This part closes a pipette's pump from below. Heights are from the guide's lower face, distances from the piston's axis.
- The guide's bore is 12.9 mm. Two springs in it stand 1.5 mm up, the inner one with a 5.5 mm bore. The thumb can bring 60 N down here.
- The 1 mm piston needs an O-ring, 1 mm bore and cord, and a bush 2.75 mm across and 2 mm long.
- The cylinder seals against this part 2.5 mm down. Measured behind and beside the axis, its M2.5 screws reach the guide at (6.3, ±6.6) and (-17, 0) mm. The guide also has 1.75 mm holes at (-7, ±6.6) mm. Two pegs on the cylinder, 1.5 mm across and 1.3 mm high, locate it at (2, ±5.8) mm.
- Air leaves upward, 11 mm ahead, through a 0.8 mm capillary. The guide has a 4 mm hole round it.
- A coin screw, thread 5 mm with 1.5 mm pitch, comes up 10.5 mm behind, threaded from 25.5 to 18 mm down. It pulls the foot, whose floor is 30.5 mm down, in a socket 7.7 mm across and 2.5 mm deep round the screw. The main board, 25 to 26.2 mm down, has a 9 mm hole on the same axis. A cell lies 4.2 mm behind the screw's axis.
- Two ribs, 5.3 mm to each side there, offer support 2.5 mm down.
- Damp or dry rooms; 20,000 a year.

One moulding joins piston, seal, air port and base fixing, so their positions need no adjustment. I choose glass-filled PBT. It is stiff, and it takes up little water, so the gland and the sealing face keep their size in damp rooms.

A raised seat enters the guide's bore with 0.07 mm all round and centres the plate. A 5 mm boss on it centres the inner spring.

The gland is 2.7 mm across, which squeezes the O-ring by 15%. The bush is pressed in directly above it, in the same bore, so both are in line.

Two tapping screws and the cylinder's three screws hold the plate. They share 60 N, or 12 N each on average.

The port has a 0.9 mm hole, which widens at the top into a well for epoxy round the capillary.

A hollow leg reaches down to the coin screw. It ends 0.2 mm above the foot, so the screw can draw the base tight before the two touch. Beside the leg, a tail rests on the ribs, which take the screw's pull.

The part in build123d (millimetres):

```python
"""Mounting plate. The piston's axis is z, and x points behind; the guide's lower face is at z = 35.5."""

import math
from build123d import *

PASS = 2.4
CRADLE_Y = 5.3
FOOT_H = 5
DRAW = 0.2  # the leg ends this far above the foot, so that the coin screw draws the base's rim shut
LEG_X = 10.5
PLATE_Z = 33
PLATE_T = 2.5
SPRING_Z = 37
PIPE_HOLE = 0.9
PORT_X = -11
GLAND_D = 2.7
GLAND_DEPTH = 1.2
BUSH_L = 2
COIN_THREAD = (10, 19)
CYLINDER_SCREWS, PLATE_SCREWS, CYLINDER_PEGS = [(6.3, 6.6), (6.3, -6.6), (-17, 0)], [(-7, 6.6), (-7, -6.6)], [(2, 5.8), (2, -5.8)]
PLATE_TAIL = (LEG_X + 4.3, CRADLE_Y + 0.8)  # rests in the rear shell's ribs, which take the coin screw's pull
FLANGE = [(-20, 2.5), (-8.5, 9.3), (0, 9.6), (7.5, 9.3), (9.2, 7)]
CUT = Mode.SUBTRACT


def turned(*profile):
    """A solid of revolution about z from (radius, z) corners."""
    return Solid.revolve(Face(Wire.make_polygon([(r, 0, z) for r, z in profile])), 360, Axis.Z)


def rod(d, start, end, draft=0.0):
    """A pin or hole between two points, which narrows by its draft."""
    way = Vector(end) - Vector(start)
    less = way.length * math.tan(math.radians(draft))
    place = Plane(start, z_dir=way)
    return Solid.make_cone(d / 2, d / 2 - less, way.length, place) if draft else Solid.make_cylinder(d / 2, way.length, place)


def both_sides(half):
    """An outline from its +y half."""
    return [*half, *((p[0], -p[1], *p[2:]) for p in half[::-1] if p[1])]


top, (start, end) = PLATE_Z + PLATE_T, COIN_THREAD
with BuildPart() as plate:
    with BuildSketch(Plane.XY.offset(PLATE_Z)):
        Polygon(both_sides([*FLANGE, PLATE_TAIL])[::-1], align=None)
    extrude(amount=PLATE_T)
    add(turned((0, top), (6.38, top), (6.35, SPRING_Z), (2.5, SPRING_Z), (2.4, SPRING_Z + 1.2), (0, SPRING_Z + 1.2)))  # spring seat
    r, ceiling = GLAND_D / 2, PLATE_Z + GLAND_DEPTH + BUSH_L  # gland with a lead-in, and the bush's seat
    add(turned((0, PLATE_Z), (r + 0.2, PLATE_Z), (r, PLATE_Z + 0.35), (r, ceiling), (0.8, ceiling), (0.8, SPRING_Z), (1.3, SPRING_Z + 1.2), (0, SPRING_Z + 1.2)), mode=CUT)
    add(rod(8.2, (LEG_X, 0, PLATE_Z), (LEG_X, 0, FOOT_H + DRAW), 0.6))  # leg for the coin screw
    with Locations((LEG_X, 0, 0)):
        add(turned((0, FOOT_H), (2.75, FOOT_H), (2.65, start), (2.5, start), (2.5, end), (2.1, end), (2.3, top), (0, top)), mode=CUT)
    with Locations((PORT_X, 0, top)):  # socket for the capillary, with a well for the epoxy
        add(turned((0, 0), (1.85, 0), (1.75, 5), (0, 5)))
        add(turned((0, -PLATE_T), (PIPE_HOLE / 2, -PLATE_T), (PIPE_HOLE / 2, 2.5), (0.9, 5), (0, 5)), mode=CUT)
    add([rod(1.65, (x, y, PLATE_Z), (x, y, PLATE_Z + 1.6)) for x, y in CYLINDER_PEGS], mode=CUT)
    for d, places in ((2.7, CYLINDER_SCREWS), (PASS, PLATE_SCREWS)):
        add([rod(d, (x, y, PLATE_Z), (x, y, top)) for x, y in places], mode=CUT)

result = plate.part
```
